Four electronic units in a robot's nose must come out together on one carrier, or singly from above with the carrier in place. 400 a year.

The carrier rests on four rubber mounts with M6 threads. Take the middle between the two sides as y = 0 and x toward the tail: the mounts stand at x = −37 and +43, y = ±62.

Units, long side along x:
- computer 110 × 84, holes 122 × 60
- converter 110 × 56, holes 122 × 36
- safety relay 116 × 24, two holes 128 apart
- control board 140 × 96, six M3 posts: corners 130 × 86, and the middle of each long side

The first three take M4 screws and have feet up to 139 mm long. All weigh about 1 kg together.

The service opening ends at x = −79, where it is 340 mm wide, and widens toward the tail. A tongue of the shell reaches in to x = +97.

A flat plate is enough for 1 kg. I lay the units in a row across the robot: computer at y = −120, control board in the middle, converter at 104 and relay at 150. The gaps beside the board fall at y = ±62, so the mount screws stay in reach with every unit fitted.

That row takes 324 mm, so the plate is 332 mm wide. It is 146 mm along x, since the relay's feet take 139. The plate passes the 340 mm opening with 4 mm to spare on each side and stops 6 mm short of its front edge.

To take units out from above, the screws need captive threads. Ten 5.4 mm holes take pressed-in M4 nuts and six 4.2 mm holes take pressed-in standoffs; 3 mm sheet holds both. In 5052 aluminium the plate weighs about 0.4 kg, a third of the same plate in steel, and needs no coating in a dry nose. It is cut by laser, with no folds.

The model, in CadQuery:

```python
"""Electronics plate. Here x counts from the robot's middle, so the brief's x = 0 lies at x = -298; the plate's underside is z = 0."""

import cadquery as cq

CLEARANCE = {3: 3.4, 4: 4.5, 5: 5.5, 6: 6.6, 8: 9}  # holes for screws
SHELF_X, SHELF_Y, SHELF_T, MOUNTS = (-371, -225), 166, 3, ((-335, -255), (-62, 62))
SHELF_MID = sum(SHELF_X) / 2
COMPUTER = ((110, 84, 36), ((-61, 61), (-30, 30)), ((-14, 14, 42), (22,)))
CONVERTER = ((110, 56, 30), ((-61, 61), (-18, 18)), ((-42, -14, 14, 42), (0,)))
SAFETY_RELAY = ((116, 24, 60), ((-64, 64), (0,)), ((-49, -35, -21, -7, 7, 21, 35, 49), (0,)))
COMPUTER_Y, CONVERTER_Y, RELAY_Y = -120, 104, 150
BOARD_INSET = 5
STANDOFF_D = 4.2
CONTROL_BOARD = (140, 96)
CLINCH = {4: (5.4, 7.9, 2), 5: (6.4, 8.7, 2), 6: (8.7, 11, 4), 8: (10.5, 12.7, 5.5)}  # shank, body, height


def grid(xs, ys, x=0, y=0):
    return [(x + i, y + j) for i in xs for j in ys]


def lugs(unit, x, y):
    """Places of the screws that hold a cased unit down."""
    return grid(*unit[1], x, y)


def board_holes(size):
    """Corners, and the middle of each long side."""
    xs, ys = [(-side / 2 + BOARD_INSET, *[0] * (side == max(size)), side / 2 - BOARD_INSET) for side in size]
    return grid(xs, ys)


SHELF_UNITS = [(COMPUTER, COMPUTER_Y), (CONVERTER, CONVERTER_Y), (SAFETY_RELAY, RELAY_Y)]
SHELF_SCREWS = [p for unit, y in SHELF_UNITS for p in lugs(unit, SHELF_MID, y)]
CONTROL_POSTS = [(SHELF_MID + x, y) for x, y in board_holes(CONTROL_BOARD)]

plate = (
    cq.Workplane("XY", origin=(SHELF_MID, 0, 0))
    .box(SHELF_X[1] - SHELF_X[0], 2 * SHELF_Y, SHELF_T, centered=(True, True, False))
    .edges("|Z")
    .fillet(8)
)
for points, d in ((grid(*MOUNTS), CLEARANCE[6]), (SHELF_SCREWS, CLINCH[4][0]), (CONTROL_POSTS, STANDOFF_D)):
    plate = plate.faces(">Z").workplane(origin=(0, 0, 0)).pushPoints(points).hole(d)

result = plate
```
